A light gripper for foam blocks has two jaws geared together. The motor turns this one, and it turns the other.

Origin on the motor shaft, x toward the fingertips:

- Shaft: 5 mm, with two flats 3 mm apart. The flats begin 0.5 mm above the gripper's frame and are 6 mm long. The jaw must not slip on it, and must come off again.
- Other jaw: pivot at (0, −15), 12-tooth gear of module 1.25, 20° pressure angle. With the jaws closed, one of its teeth points straight at this shaft.
- Fingertip plate: lies on the jaw, two M2 screws at (13.5, 4.5) and (19, 2.5).
- Torque 0.034 N m, swing 30°.
- 300 a year, no gear-cutting machine.

At 7.5 mm pitch radius the full motor torque is only 4.5 N on a tooth, so laser-cut teeth will do. Jaw and gear become one flat piece of 4 mm 6061. Each tooth is cut 0.2 mm thin, so the slight taper and roughness of a laser edge don't make the pair bind.

A swing of 30° is one tooth pitch. Six teeth round the side facing the other pivot are plenty, with a gap on the centre line to receive the other jaw's tooth.

The bore is drilled 5.1 mm, round and easy. The grip comes from an M2 screw through the plain edge of the boss, bearing on a flat. It has 3.8 mm of thread there and sits at mid-thickness, which is why the plate is 4 mm: that leaves 1 mm of metal on either side of the screw.

The arm tapers out to 22.5 mm, just past the second fingertip screw.

CAD program (CadQuery, mm):

```python
"""Driven jaw. A screw through its edge bears on a flat of the 28BYJ-48's shaft."""

import math
import cadquery as cq


def polar(r, angle):
    return (r * math.cos(math.radians(angle)), r * math.sin(math.radians(angle)))


CLEAR = {2: 2.4, 3: 3.4, 4: 4.5, 5: 5.5}
JAW_MODULE, JAW_TEETH, JAW_T, JAW_BACKLASH = 1.25, 12, 4, 0.2
JAW_Y = JAW_MODULE * JAW_TEETH / 2
JAW_BOSS = JAW_Y - 1.25 * JAW_MODULE + 0.4
JAW_BORE = 5.1
TIP_SCREWS = [(13.5, 4.5), (19, 2.5)]  # from the jaw's pivot


def jaw_blank(first_tooth):
    """A jaw that points along +x, with six involute teeth from first_tooth degrees round its -y side."""
    pitch = JAW_MODULE * JAW_TEETH / 2
    base, root, tip = pitch * math.cos(math.radians(20)), JAW_BOSS, pitch + JAW_MODULE

    def roll(radius):
        a = math.acos(min(base / radius, 1))
        return math.tan(a) - a

    def half_tooth(r):
        return math.degrees(math.pi / (2 * JAW_TEETH) - JAW_BACKLASH / (2 * pitch) + roll(pitch) - roll(r))

    step = 360 / JAW_TEETH
    teeth = [first_tooth + k * step for k in range(6)]
    start_angle = teeth[0] - half_tooth(base)
    start = polar(root, start_angle)

    sketch = cq.Workplane("XY").moveTo(*start)
    for at in teeth:
        low, middle, high = [half_tooth(r) for r in (base, pitch + 0.3, tip)]
        sketch = (
            sketch.lineTo(*polar(base, at - low))
            .threePointArc(polar(pitch + 0.3, at - middle), polar(tip, at - high))
            .lineTo(*polar(tip, at + high))
            .threePointArc(polar(pitch + 0.3, at + middle), polar(base, at + low))
            .lineTo(*polar(root, at + low))
        )
        if at != teeth[-1]:
            sketch = sketch.threePointArc(polar(root - 0.7, at + step / 2), polar(root, at + step - low))

    for point in [(6.5, -1), (12, 0.5), (20.5, -1), (22.5, 1), (20, 6), (12, 7.5), (0, root)]:
        sketch = sketch.lineTo(*point)
    return sketch.threePointArc(polar(root, (start_angle - 270) / 2), start).close()


part = (
    jaw_blank(-195)
    .extrude(JAW_T)
    .faces(">Z")
    .workplane(origin=(0, 0, 0))
    .hole(JAW_BORE)
    .pushPoints(TIP_SCREWS)
    .hole(CLEAR[2])
)
edge_screw = cq.Workplane("ZX").center(JAW_T / 2, 0).circle(2 / 2).extrude(JAW_BOSS + 1)

result = part.cut(edge_screw)
```
